- Front half of the soft skin on a giant wasp's head; it gives the figure its expression.
- Datum: the flat parting with the rear half, on the centreline at the neck's height. Positions are out, forward, up, in mm.
- The skull at the parting is 406 mm wide, from −238 to +196 in height.
- Eyes: ovals 200 × 248 mm with 24 mm flanges, centred at (±143, 42, 31), turned 33° forward from sideways and 8° up.
- Mandibles hang on 10 mm rods from pivots at (±75, 26, −140) and swing 20° outward. Their upper ends are hollowed to 82 mm radius about the pivot.
- Antennae: 8 mm rods from pivots at (±74, 65, 61), rising forward at 44° and swinging up to 11°. Flexible sleeves, 49.5 mm across, start 70 mm from the pivot.
- The frame inside reaches about 110 mm forward on the centreline.
- Outdoors, touched by visitors; 20 a year.

The expression needs deep relief and the visitors need a soft surface, so this is a moulded foam shell coated with silicone. The skull's wall is about 30 mm. A domed face plate, three brow ridges and three creases stand on it or cut into it.

Round cheeks of 78 mm radius are centred on the mandibles' pivots. The hollowed mandibles turn round them with a 4 mm gap at the middle. A slot 43 mm wide under each cheek lets the rod swing: at the surface it moves 27 mm and is 10 mm thick. The slots open to the parting, so they need no slide.

Each antenna leaves through a mound 52 mm across at its end, which takes the 49.5 mm sleeve. The slot in it is 38 × 14 mm; the rod's swing there needs about 36. Slides form these slots and the eyes' seats. Half of an 8 mm drain lies at the parting under the chin.

The model, in CadQuery:

```python
"""Face skin. The brief's datum lies at (0, -285, 795) here; x points to the wasp's left, -y forward and z up."""

from math import cos, hypot, radians, sin
import cadquery as cq

X, Y, Z = cq.Vector(1, 0, 0), cq.Vector(0, 1, 0), cq.Vector(0, 0, 1)
SIDES = (1, -1)  # left, right


def polar(radius, angle):
    return cq.Vector(radius * cos(radians(angle)), radius * sin(radians(angle)), 0)


DRAIN_D = 8
HEAD_SPLIT = -285
SKULL = [
    (-424, 30, 740, 815, 785, 2, 2), (-414, 92, 665, 872, 795, 2.1, 1.9), (-390, 142, 608, 920, 808, 2.2, 1.8), (-345, 184, 570, 965, 820, 2.3, 1.8),
    (HEAD_SPLIT, 203, 557, 991, 825, 2.3, 1.8), (-225, 193, 577, 983, 822, 2.3, 1.8), (-175, 158, 622, 950, 812, 2.2, 1.9), (-142, 105, 685, 900, 800, 2, 2), (-132, 50, 745, 845, 795, 2, 2),
]
SKULL_ROOM = [
    (-394, 50, 715, 845, 790, 2, 2), (-378, 108, 645, 890, 805, 2.2, 1.9), (-340, 154, 602, 932, 818, 2.2, 1.9), (HEAD_SPLIT, 173, 588, 961, 825, 2.2, 1.9),
    (-230, 164, 606, 953, 822, 2.2, 1.9), (-188, 132, 650, 922, 812, 2.1, 2), (-168, 80, 715, 875, 800, 2, 2),
]
FACE_PLATE = [
    (-452, 18, 668, 712, 685, 2, 2), (-445, 58, 620, 770, 678, 1.9, 2.1), (-428, 92, 586, 812, 670, 1.9, 2.2), (-400, 116, 566, 836, 665, 1.9, 2.3),
    (-365, 126, 558, 842, 665, 1.9, 2.3), (-330, 112, 572, 830, 668, 1.9, 2.2), (-305, 60, 625, 780, 690, 2, 2),
]
BROW_RIDGES = [(0, -406, 880, 19, 60, 0), (27, -405, 878, 17, 56, 17), (-27, -405, 878, 17, 56, -17)]  # x, y, z, half width, half length, splay
BROW_LEAN = 24
FACE_CREASES, CREASE_SIZE, CREASE_LEAN = [(0, -443, 782), (26, -440, 782), (-26, -440, 782)], (6, 48), 17  # x, y, z; half width and half length
EYE_AT, EYE_OUT, EYE_UP = cq.Vector(143, -327, 826), 33, 8  # middle of its rim; it looks so many degrees forward of +x, and up
EYE_HALF_W = 100
EYE_HALF_H = 124
EYE_SEAT = 30
JAW_PIVOT = cq.Vector(75, -311, 655)
CHEEK_BALL = 78
CHEEK_ROOM, JAW_GAP, JAW_SLOT = 48, 4, (-8, 35)
FEELER_PIVOT = cq.Vector(74, -350, 856)
FEELER_RISE = 44
FEELER_BOSS = (70, 76, 52)  # the mound that it grows out of: length from the pivot, and diameters
FEELER_SLOT = (38, 14)
JAW_ROD = 10
FEELER_WAY = Z * sin(radians(FEELER_RISE)) - Y * cos(radians(FEELER_RISE))


def sided(v, side):
    """A point or direction of the left side (1) on the right (-1)."""
    return cq.Vector(side * v.x, v.y, v.z)


def blend(keys, rows, key):
    """The row at key, on curves that pass through the given rows and never overshoot them."""
    rates = [[(v - u) / (kb - ka) for u, v in zip(a, b)] for a, b, ka, kb in zip(rows, rows[1:], keys, keys[1:])]
    slopes = [rates[0], *([2 * p * q / (p + q) if p * q > 0 else 0 for p, q in zip(a, b)] for a, b in zip(rates, rates[1:])), rates[-1]]
    k = max(i for i in range(len(rates)) if i == 0 or keys[i] <= key)
    h = keys[k + 1] - keys[k]
    t = (key - keys[k]) / h
    return [(1 + 2 * t) * (1 - t) ** 2 * a + t * (1 - t) ** 2 * h * p + t * t * (3 - 2 * t) * b + t * t * (t - 1) * h * q for a, b, p, q in zip(rows[k], rows[k + 1], slopes[k], slopes[k + 1])]


def even(rows, count):
    """Rows at even steps along the surface: a loft through uneven sections bulges."""
    run = [0]
    for a, b in zip(rows, rows[1:]):
        run.append(run[-1] + hypot(b[0] - a[0], max(abs(v - u) for u, v in zip(a[1:4], b[1:4]))))
    return [blend(run, rows, run[-1] * k / (count - 1)) for k in range(count)]


def closed_curve(points):
    return cq.Wire.assembleEdges([cq.Edge.makeSpline(points, periodic=True, parameters=list(range(len(points) + 1)))])


def oval(workplane, half_x, half_y):
    ways = [polar(1, 30 * k) for k in range(12)]
    return workplane.spline([(half_x * way.x, half_y * way.y) for way in ways], periodic=True, parameters=list(range(13)), makeWire=True)


def trunk(rows, count=16, seam=180):
    """A smooth solid along y through rows: y, half width, bottom, top, height of the widest line, fullness above and below it (2 is an ellipse)."""
    sections = []
    for y, half, low, high, mid, above, below in even(rows, count):
        points = []
        for k in range(24):
            way = polar(1, seam + 15 * k)
            depth, n = (high - mid, above) if way.y > 0 else (mid - low, below)
            r = (abs(way.x) ** n + abs(way.y) ** n) ** (-1 / n)
            points.append(cq.Vector(half * r * way.x, y, mid + depth * r * way.y))
        sections.append(closed_curve(points))
    return cq.Workplane(obj=cq.Solid.makeLoft(sections))


def peg(start, way, length, d, tip=None):
    """A cylinder, or a cone that ends in the diameter tip."""
    return cq.Solid.makeCone(d / 2, tip / 2, length, start, way) if tip else cq.Solid.makeCylinder(d / 2, length, start, way)


def ball(centre, radius):
    return cq.Workplane(cq.Plane(centre, xDir=Z, normal=Y)).sphere(radius).val()


def spindle(half_w, half_l):
    """An arc turned about its chord, along z."""
    return (
        cq.Workplane("YZ")
        .moveTo(2, -half_l)
        .threePointArc((half_w, 0), (2, half_l))
        .lineTo(0, half_l)
        .lineTo(0, -half_l)
        .close()
        .revolve(360, (0, 0, 0), (0, 1, 0))
    )


def group(shapes):
    return cq.Workplane().newObject(shapes)


def head_form():
    ridges = [
        spindle(half_w, half_l).rotate((0, 0, 0), (0, 1, 0), splay).rotate((0, 0, 0), (1, 0, 0), -BROW_LEAN).translate((x, y, z)).val()
        for x, y, z, half_w, half_l, splay in BROW_RIDGES
    ]
    creases = [
        spindle(*CREASE_SIZE).rotate((0, 0, 0), (0, 0, 1), 180).rotate((0, 0, 0), (1, 0, 0), -CREASE_LEAN).translate(at).val()
        for at in FACE_CREASES
    ]
    return (
        trunk(SKULL, 18, seam=270)
        .union(trunk(FACE_PLATE, 12, seam=270))
        .union(group([ball(sided(JAW_PIVOT, side), CHEEK_BALL) for side in SIDES]))
        .union(group(ridges))
        .union(group([peg(sided(FEELER_PIVOT, side), FEELER_WAY, *FEELER_BOSS) for side in SIDES]))
        .cut(group(creases))
    )


def head_room():
    return trunk(SKULL_ROOM, 14, seam=90).union(group([peg(sided(JAW_PIVOT, side) - Y * 25, Y, 60, 2 * CHEEK_ROOM) for side in SIDES]))


def eye_plane(side):
    out = sided(polar(cos(radians(EYE_UP)), -EYE_OUT) + Z * sin(radians(EYE_UP)), side)
    return cq.Plane(sided(EYE_AT, side), xDir=Z.cross(out), normal=out)


def slot_along(centre, way, long_way, size, depth):
    """A slot-shaped cutter, depth to each side of centre."""
    return cq.Workplane(cq.Plane(centre, xDir=long_way, normal=way)).slot2D(*size).extrude(depth, both=True)


def eye_pocket(side):
    """The eye's seat, and the window in it through which the head's drives are reached."""
    plane = eye_plane(side)
    seat = oval(cq.Workplane(plane), EYE_HALF_W + 1, EYE_HALF_H + 1).extrude(250)
    window = oval(cq.Workplane(plane).workplane(offset=10), EYE_HALF_W - EYE_SEAT, EYE_HALF_H - EYE_SEAT).extrude(-55)
    return seat.union(window)


def head_openings():
    openings = [cq.Workplane(obj=peg(cq.Vector(0, HEAD_SPLIT, 520), Z, 100, DRAIN_D))]
    front = JAW_PIVOT.y - JAW_ROD / 2 - JAW_GAP
    for side in SIDES:
        corner = (min(side * (JAW_PIVOT.x + x) for x in JAW_SLOT), front, JAW_PIVOT.z - 150)
        openings.append(cq.Workplane("XY", origin=corner).box(JAW_SLOT[1] - JAW_SLOT[0], HEAD_SPLIT - front, 130, centered=False))
    openings += [eye_pocket(side) for side in SIDES]
    openings += [slot_along(sided(FEELER_PIVOT, side) + FEELER_WAY * 130, FEELER_WAY, X.cross(FEELER_WAY), FEELER_SLOT, 125) for side in SIDES]
    return openings


front_half = cq.Workplane("XZ", origin=(0, HEAD_SPLIT, 775)).rect(600, 600).extrude(300)
skin = head_form().intersect(front_half).cut(head_room())
for cutter in head_openings():
    skin = skin.cut(cutter)

result = skin
```
